The left arm of a toy robot holds a claw and turns only at the shoulder. It is made as two half-shells; this is the outer, visible one.

Datum: the forearm's axis, straight below the shoulder. "Up" follows the upper arm, which leans 13.5 degrees inward.
- Shoulder: clamps the arm's root between two faces 9.3 mm apart, square to the shoulder's axis, 3.1 and 12.4 mm inward of the forearm's axis. A 4.6 mm screw post crosses it 40 mm up.
- Claw: a neck 8 mm thick and 2 long, with an 11 mm flange behind it, held by the forearm's front wall, 32 mm ahead. A key on the neck, 3.2 to 5.3 mm from its axis, stops it from turning.
- Inner half: two pegs, 3.4 mm thick and 2.6 long, 22 and 34 mm up. Its 2.3 mm tapping screws come in 2.2 mm behind and 3.4 up, and 11.5 mm ahead on the axis.

Worst load is a 70 N sideways pull on the forearm. It should look like jointed machinery. 100,000 a year.

A sideways pull bends the arm most at its root, so the strength goes there. Upper arm and forearm are one ABS moulding, with a strut and a web across the corner. The elbow disc only looks like a joint.

Walls are 1.4 mm in the forearm. Left solid, the grille's disc and the strut's lower eye would be up to 5 and 4.2 mm thick and sink on the visible face, so both are cored from the seam's side. The disc's core is 10 mm wide and ends 8.3 mm from the seam, which leaves 1.9 mm, and 1.4 under the grille's slots. It runs round the front screw's post, whose hole goes as deep: a hole of 5.6 mm would be enough for the screw, but leave 4.6 mm of solid plastic behind it. The eye's core is 3.6 mm wide and 2.8 deep, which leaves 1.4 mm. In the upper arm, the front and back walls grow to nearly 3 mm at 30 mm up, and from there to 37 mm the arm is solid, where it enters the shoulder. A 1.2 mm rib joins the sockets for the two pegs. The pegs keep the halves from sliding on each other, so they bend as one section.

The front wall has half of an 8.06 mm hole with a notch for the key. Closing the halves traps the claw's flange without glue. Two posts take the screws from the inner side, which leaves this face free for the grille, dimples and pad. All of these point outward, along the mould's opening.

The part in build123d (millimetres):

```python
"""Claw outer arm."""

import math
from functools import cache
from build123d import *

X, Y, Z = Vector(1, 0, 0), Vector(0, 1, 0), Vector(0, 0, 1)
WALL = 1.5
EDGE = 0.9  # default radius of a body's edges; this arm's are 0.8
DRAFT = math.tan(math.radians(1))
BOSS_DRAFT = math.tan(math.radians(0.6))
PILOT_D, CLEAR_D, POST_D, WELL_D, WELL_BORE, WELL_FLOOR, SPIGOT = 1.8, 2.5, 4.6, 6.8, 4.8, 1.4, 0.8
ARM_X, ARM_DROP, ARM_TILT = 49.6, 40.3, 13.5
ARM_RISE = ARM_DROP / math.cos(math.radians(ARM_TILT))
UPPER_ARM = dict(about=(0, 0, 24), twin=False, front=[(0, 31.9), (7.4, 30), (7.4, 19), (5, 15), (-5, 15), (-7.2, 19), (-7.2, 30.4), (0, 31.9)],
                 top=[(3.4, -6.2), (7.4, -3.6), (7.4, 4), (4.5, 6.2), (-4.5, 6.2), (-7.2, 4), (-7.2, -3.6), (-3.4, -6.2), (3.4, -6.2)])
ROOT_X, ROOT_Z, ROOT_SOLID, ARM_RIB, ARM_PEGS, ARM_PEG_D = (37.2, 46.5), (26, 47.4), 37.2, 1.2, ((22, 6.6), (34, 3.2)), 3.4
ARM_TAPER = [(6.2, 20), (4.6, 32)]  # the front and back walls thicken toward the root
ROOT_SIDES = [[((x - ARM_X) / math.cos(math.radians(ARM_TILT)) + z * math.tan(math.radians(ARM_TILT)), z) for z in ROOT_Z] for x in ROOT_X]
ROOT = dict(about=(1, 0, 42), twin=False, top=[(3.4, -6), (7.2, -3.5), (7.2, 3.9), (4.4, 6), (-4.4, 6), (-7, 3.9), (-7, -3.5), (-3.4, -6), (3.4, -6)],
            front=[*ROOT_SIDES[0], *ROOT_SIDES[1][::-1], ROOT_SIDES[0][0]])
ROOT_HOLES = [ARM_RISE - (x - ARM_X + ARM_DROP * math.tan(math.radians(ARM_TILT))) * math.sin(math.radians(ARM_TILT)) for x in (ROOT_X[0] + WALL / 2, ROOT_X[1] - WALL / 2)]
ARM_PAD = dict(about=(6, 0, 24), twin=False, front=[(2, 31.3), (9.6, 29.3), (9.8, 18.6), (7, 16.4), (2, 16)], top=[(2, -5), (9.8, -4.2), (9.8, 4.6), (2, 5.6), (2, -5)])
ELBOW, ELBOW_R, ELBOW_X, ELBOW_LUG = (2.2, 3.4), 8, 13.2, (9.4, 13)
STRUT = [(-8.2, 31), (-16.4, 9)]
HAMMER_BARREL = [(0, 8), (5.5, 8), (7.6, 5), (7.6, -18), (11.6, -18.6), (12.9, -20.4), (12.9, -22.4), (11, -23), (11, -25), (9.4, -25.4), (9.4, -27.4), (7.2, -28), (7.2, -37.8), (5, -38), (5, -41.7), (0, -42)]  # (radius, y)
HAMMER_ROOM = [(0, 6.6), (4.8, 6.6), (6.2, 4.5), (6.2, -19.7), (10.4, -20.1), (10.4, -21.7), (8, -24), (5.8, -26.8), (5.8, -36.4), (3.6, -36.6), (3.6, -40.3), (0, -40.6)]
COLLAR_Y = -38
WRIST_Y = -32
WRIST_D = 8
WRIST_KEY = [(1.6, 3.2), (1, 5.3), (-1, 5.3), (-1.6, 3.2)]
CLAW_BARREL = [(0, 8), (5.5, 8), (7.6, 5), (7.6, -4), (9.4, -6), (9.4, -26), (8, -27), (8, WRIST_Y + 0.4), (0, WRIST_Y)]
CLAW_ROOM = [(0, 6.6), (4.8, 6.6), (6.2, 4.5), (6.2, -4.6), (8, -6.6), (8, -25.2), (6.6, -26.2), (6.6, WRIST_Y + 1.85), (0, WRIST_Y + 1.45)]
FOREARM_SCREW = (-11.5, 0)


def cut(*tools):
    add(list(tools), mode=Mode.SUBTRACT)


def on_x(point, x=0):
    return Vector(x, *point)


def plane_of(points, about):
    """The plane through three points, facing away from about."""
    a, b, c = map(Vector, points)
    normal = (b - a).cross(c - a).normalized()
    return Plane(a, z_dir=normal if normal.dot(a - Vector(about)) > 0 else -normal)


def faceted(body, pull, seam=0.0, inset=0.0, edge=EDGE, proud=0.0):
    """A convex body of flat faces with rounded edges, drafted along pull from the seam; inset moves every face inward, proud outward."""
    about, faces = Vector(body["about"]), [[Vector(p) for p in face] for face in body.get("bevels", ())]
    for view, place, along in (("front", lambda p: Vector(p[0], 0, p[1]), Y), ("side", on_x, X), ("top", Vector, Z)):
        line = [place(p) for p in body.get(view, ())]
        faces += [[a, b, a + along] for a, b in zip(line, line[1:])]
    planes = [(p.origin, p.z_dir) for p in (plane_of(face, about) for face in faces)]
    planes += [(Vector(p), Vector(p).normalized() * math.copysign(1, (Vector(p) - about).dot(Vector(p)))) for p in body.get("ends", ())]
    if body.get("twin", True):
        planes += [(Vector(-p.X, p.Y, p.Z), Vector(-n.X, n.Y, n.Z)) for p, n in planes if abs(n.X) > 1e-6]
    radius = 0 if inset else edge
    solid = Solid.make_box(200, 200, 200, Plane(about - Vector(100, 100, 100)))
    for point, normal in planes:
        if abs(normal.dot(pull)) < DRAFT:
            across = (normal - pull * normal.dot(pull)).normalized()
            slide = pull - normal * normal.dot(pull)
            point += slide * ((seam * sum(pull) - point.dot(pull)) / slide.dot(pull))
            normal = (across + pull * DRAFT).normalized()
        point -= normal * (inset + radius)
        if max((Vector(v) - point).dot(normal) for v in solid.vertices()) > 0.02:
            solid = solid.split(Plane(point, z_dir=normal), Keep.BOTTOM)
    return solid.offset_3d([], radius + proud, kind=Kind.ARC) if radius else solid


def block(x, y, z):
    """A box between two values along each axis."""
    (x0, x1), (y0, y1), (z0, z1) = sorted(x), sorted(y), sorted(z)
    return Solid.make_box(x1 - x0, y1 - y0, z1 - z0, Plane((x0, y0, z0)))


def rod(a, b, d, d_end=None):
    """A cylinder or cone from a to b."""
    a, b = Vector(a), Vector(b)
    plane = Plane(a, z_dir=b - a)
    return Solid.make_cylinder(d / 2, (b - a).length, plane) if d_end in (None, d) else Solid.make_cone(d / 2, d_end / 2, (b - a).length, plane)


def ball(centre, d):
    return Plane(centre, z_dir=(1, 2, 0.5)) * Solid.make_sphere(d / 2)


def turned(profile, origin, axis, seam=None):
    """The profile (radius, height) revolved about the axis through origin."""
    plane = Plane(origin, x_dir=seam, z_dir=axis)
    return Solid.revolve(Face(Wire.make_polygon([plane.from_local_coords((r, 0, h)) for r, h in profile])), 360, Axis(origin, axis))


def narrowed(outline, by):
    """An outline with every side moved inward."""
    points = [Vector(p) for p in outline]
    sides = list(zip(points, points[1:] + points[:1]))
    turn = math.copysign(1, sum(a.cross(b).Z for a, b in sides))
    inward = [Z.cross(b - a).normalized() * turn for a, b in sides]
    return [tuple(p + (m + n) * (by / (1 + m.dot(n))))[:2] for p, m, n in zip(points, inward[-1:] + inward, inward)]


def prism(view, outline, start, end, draft=0.0):
    """An outline in the "front", "side" or "top" view, extruded from start to end; draft narrows it on the way."""
    place = {"front": lambda p, t: (p[0], t, p[1]), "side": lambda p, t: (t, *p), "top": lambda p, t: (*p, t)}[view]
    near, far = [place(p, start) for p in outline], [place(p, end) for p in narrowed(outline, abs(end - start) * draft)]
    sides = [[near[k - 1], near[k], far[k], far[k - 1]] for k in range(len(near))]
    return Solid(Shell([Face(Wire.make_polygon(face)) for face in (near, far, *sides)])).fix()


def box2(a, b):
    return [(a[0], b[0]), (a[1], b[0]), (a[1], b[1]), (a[0], b[1])]


def both_sides(half):
    return [*half, *[(-x, z) for x, z in reversed(half)]]


def strip(a, b, width):
    """The outline of a straight band from a to b."""
    side = Z.cross(Vector(b) - Vector(a)).normalized() * (width / 2)
    return [(p[0] + s * side.X, p[1] + s * side.Y) for p, s in ((a, 1), (b, 1), (b, -1), (a, -1))]


def fused(solids):
    return solids[0].fuse(*solids[1:]) if len(solids) > 1 else solids[0]


def post(at, way, length):
    """The boss that a screw cuts into, from its mouth to the wall."""
    return rod(at, Vector(at) + way * length, POST_D, POST_D + 2 * length * BOSS_DRAFT)


def pilot_hole(at, way, depth):
    return turned([(0, -0.1), (PILOT_D / 2 + 0.4, -0.1), (PILOT_D / 2 + 0.02, 0.4), (PILOT_D / 2 + 0.02 - depth * BOSS_DRAFT, depth), (0, depth)], at, way)


def well(at, way, length):
    """The tube that takes a screw's head and centres its post."""
    return rod(Vector(at) + way * SPIGOT, Vector(at) - way * length, WELL_D, WELL_D + 2 * length * BOSS_DRAFT)


def well_mouth(at, way):
    r = POST_D / 2 + 0.08
    return turned([(0, -WELL_FLOOR - 0.1), (CLEAR_D / 2, -WELL_FLOOR - 0.1), (CLEAR_D / 2, 0), (r, 0), (r, SPIGOT - 0.3), (r + 0.4, SPIGOT + 0.1), (0, SPIGOT + 0.1)], at, way)


def well_bore(at, way, length):
    return rod(Vector(at) - way * WELL_FLOOR, Vector(at) - way * length, WELL_BORE, WELL_BORE + 2 * length * BOSS_DRAFT)


def elbow_boss(side, inset=0.0):
    way = X.rotate(Axis.Y, ARM_TILT / 2) * side
    return turned([(0, -2), (ELBOW_R + 1 - inset, -2), (ELBOW_R - 0.5 - inset, ELBOW_X - 4 - 0.3 * inset), (ELBOW_R - 3.4 - 0.6 * inset, ELBOW_X - inset), (0, ELBOW_X - inset)], on_x(ELBOW), way, Y)


@cache
def arm_skin(hammer, side, inset=0.0):
    """The outer body of an arm's half; with an inset, the room in it."""
    barrel, room = (HAMMER_BARREL, HAMMER_ROOM) if hammer else (CLAW_BARREL, CLAW_ROOM)
    neck = [(0, 2), (6.2 - inset, 2), (6.2 - inset, 10.6), *([] if inset else [(7, 10.9), (7, 12.2), (6.2, 12.5), (6.2, 13), (6.8, 13.3), (6.8, 14.3), (5.6, 14.8)]), (5.6 - inset, 18), (0, 18)]
    taper, plug = (dict(side=both_sides(ARM_TAPER)), dict(ends=[(0, 0, ROOT_SOLID - inset)])) if inset else ({}, {})
    bodies = [faceted(body, X * side, 0, inset, 0.8) for body in (UPPER_ARM | taper, ROOT | plug, ARM_PAD | taper)[:2 + (side > 0)]]
    return fused([*bodies, turned(room if inset else barrel, (0, 0, 0), Y, X * -side), turned(neck, (0, 0.4, 0), Z, X * -side), elbow_boss(side, inset)])


hammer = False
side = 1

way, room = X * side, arm_skin(hammer, side, WALL - 0.1)
with BuildPart() as half:
    add(arm_skin(hammer, side))
    # Lug behind the elbow, and the mock struts
    add([prism("side", [(3, 7), (12.2, 7), (13.2, 16.4), (4, 17)], -side, side * 5.6, 0.05), rod(on_x(ELBOW_LUG, side * 3), on_x(ELBOW_LUG, side * 6.4), 6, 5.4)])
    if side > 0:
        add(prism("side", strip((-5.6, 29), (-3.8, 16), 1.4), 2, 5.9, DRAFT))  # rib down the upper arm
    if hammer:
        add([prism("side", strip(*STRUT, 4.2), -side, side * 2.4, 0.22), prism("side", [(-3, 6), (-3, 29), (-8, 29), (-16, 6)], -side, side * 1.1)])
        add([rod((side * 6.8, y0, z), (side * 6.8, y1, z), d) for z in (2.6, -2.6) for y0, y1, d in ((-4, -10, 3.6), (-9.8, -18.8, 2.6))])
        add([prism("side", box2((COLLAR_Y + 0.4, -26.6), z), 0, side * 10, DRAFT) & rod((0, -20, 0), (0, -40, 0), 17.2) for z in ((-1.3, 1.3), (3.8, 5.8), (-5.8, -3.8))])
    else:
        top, eye = (-7, 27), (-18.6, 12.2)
        middle = tuple((a + b) / 2 for a, b in zip(top, eye))
        add([rod(on_x(top), on_x(middle), 5.4), rod(on_x(middle), on_x(eye), 3.6), ball(on_x(top), 5.6), rod(on_x(eye, -side), on_x(eye, side * 4.2), 6.6, 6.2), prism("side", [(-3, 6), (-3, 26), (-6.6, 26), (-21, 8.4)], -side, side * 1.1)])
        add(rod((side * 5.6, -16, 0), (side * 10.2, -16, 0), 13.4, 12.4))
        room += rod((side * 4, -16, 0), (side * 8.3, -16, 0), 10.1, 10)  # cores the grille's disc, so that it doesn't sink; the screw's post grows from the core's floor
    cut(room, block((0, -side * 30), (-60, 30), (-30, 60)))
    # Dimples, grille and mock bearings
    axis = X.rotate(Axis.Y, ARM_TILT / 2) * side
    cut(rod(on_x(ELBOW_LUG, side * 5.6), on_x(ELBOW_LUG, side * 7), 3, 3.6), prism("side", box2((7.8, 11.5), (10.4, 15.2)), -side, side * 4.2, DRAFT))
    if side > 0:
        cut(*[rod((9.1, y, z), (11, y, z), 2.5, 2.9) for y in (-1.6, 2) for z in (20.6, 23.9, 27.2)], rod(on_x(ELBOW) + axis * (ELBOW_X - 0.6), on_x(ELBOW) + axis * (ELBOW_X + 0.4), 5, 6.4))
    if not hammer:
        cut(*[block((side * 9.7, side * 12), (y - 0.4, y + 0.4), (-6, 6)) & rod((0, -16, 0), (side * 13, -16, 0), 10.4) for y in (-16 + 1.6 * k for k in range(-2, 3 if side > 0 else 1))])
        cut(rod((0, WRIST_Y - 1, 0), (0, WRIST_Y + 3, 0), WRIST_D + 0.06), prism("front", narrowed(WRIST_KEY, -0.05), WRIST_Y - 1, WRIST_Y + 3))
        cut(rod(on_x(eye, -side), on_x(eye, side * 2.8), 3.7, 3.6))  # cores the strut's lower eye
    # Screws from the inner side, pegs, and the hole for the shoulder's post
    clip = room.moved(Location(way * 0.5)) + block((-1, 1), (-30, 20), (-10, 30))
    spots = [on_x(p) for p in (ELBOW, FOREARM_SCREW)]
    if side > 0:
        add([post(at, X, 14) & clip for at in spots])
        cut(*[pilot_hole(at, X, depth) for at, depth in zip(spots, (10, 8.3))])
    else:
        add([well(at, X, 14) & clip for at in spots])
        cut(*[well_bore(at, X, 16) for at in spots])
        cut(*[well_mouth(at, X) for at in spots])
    z = ARM_PEGS[0][0]
    rib = prism("side", box2((-ARM_RIB / 2, ARM_RIB / 2), (z, ARM_PEGS[1][0] - 1)), 0, side * 12, -BOSS_DRAFT)
    add((rod((0, 0, z), (side * 12, 0, z), ARM_PEG_D + 2, ARM_PEG_D + 2.3) + rib) & arm_skin(hammer, side, WALL / 2))
    if side > 0:
        cut(*[turned([(0, -0.1), (ARM_PEG_D / 2 + 0.4, -0.1), (ARM_PEG_D / 2 + 0.14, 0.3), (ARM_PEG_D / 2 + 0.07, depth), (0, depth)], (0, 0, z), X) for z, depth in ARM_PEGS])
    else:
        add([turned([(0, 0), (ARM_PEG_D / 2, 0), (ARM_PEG_D / 2, 2.3), (ARM_PEG_D / 2 - 0.3, 2.6), (0, 2.6)], (0, 0, z), X) for z, _ in ARM_PEGS])
        cut(*[rod((3, 0, z), (-min(depth, 5), 0, z), 1.6, 1.4) for z, depth in ARM_PEGS])
    z = ROOT_HOLES[side > 0]
    cut(rod((0, 0, z), (side * 9, 0, z), POST_D + 0.75))

result = half.part
```
